Operators lean on the funnel and pull the valve levers at the side of a resin tank. All of that hangs on one short pipe, welded into a wall under 2 mm thick. This part must carry the force to the tank's mounting ring instead.

Datum: the tank's axis and the ring's top face.

- Pipe: 27 mm outside, horizontal, pointing straight out from the tank, its axis 138.2 mm up. It is plain from the wall, at radius 140, to radius 208.
- Ring: flat, from radius 140 to 172.
- Hand loads on the pipe's line: 150 N down at radius 265, under the funnel, or 100 N sideways at radius 460, where the suction valve's lever ends.
- The pipe is already in place when this part is fitted from below, before the ring.
- Resin runs down it, so it should wipe clean.
- Stainless neighbours; all three are to become one unit.

Make 120 a year.

Taking the wall as the pivot, 150 N at radius 265 puts 150·125/25 = 750 N on a stay at radius 165. A sideways pull of 100 N at radius 460 becomes 100·320/25 = 1280 N there. So the stay should be stiff across the pipe and near the ring's outer edge.

It is a flat plate of 3.04 mm 304, laser cut and set square to the pipe, then welded to pipe and ring. It stands at radius 165, where its 56 mm foot still lies wholly on the ring.

Sideways, the foot sees 1280·138/(3.04·56²/6) = 111 MPa, a little over half the 205 MPa at which 304 yields. Downward, even as a free-standing column it would buckle only at about 2500 N, over three times the load.

The sides taper to 44 mm at the top. There the plate ends 4 mm below the pipe's axis in an open cradle of 27 mm, so it can be pushed up under a pipe that is already welded in. Flat faces wipe clean.

The part in CadQuery (millimetres):

```python
"""Large port stay.

The origin is on the pipe's axis at radius 165, in the middle of the plate's thickness.
x points out from the tank and z up, so the foot stands on the ring at z = -138.2.
"""

import cadquery as cq

PLATE_3 = 3.04
PLATE_5 = 4.76
BAY_FRAME_Z = 747
BAY_Z = BAY_FRAME_Z + PLATE_3
LID_Z = (933, 913)
PORT_DROP = 40
PORT_D = 27

k = 0

height = LID_Z[k] - PORT_DROP - BAY_Z - PLATE_5
port = cq.Workplane("YZ").circle(PORT_D / 2).extrude(PLATE_3, both=True)
stay = (
    cq.Workplane("YZ")
    .polyline([(-28, -height), (28, -height), (22, -4), (-22, -4)])
    .close()
    .extrude(PLATE_3 / 2, both=True)
    .edges("|X")
    .edges(">Z")
    .fillet(3)
    .cut(port)
)

result = stay
```
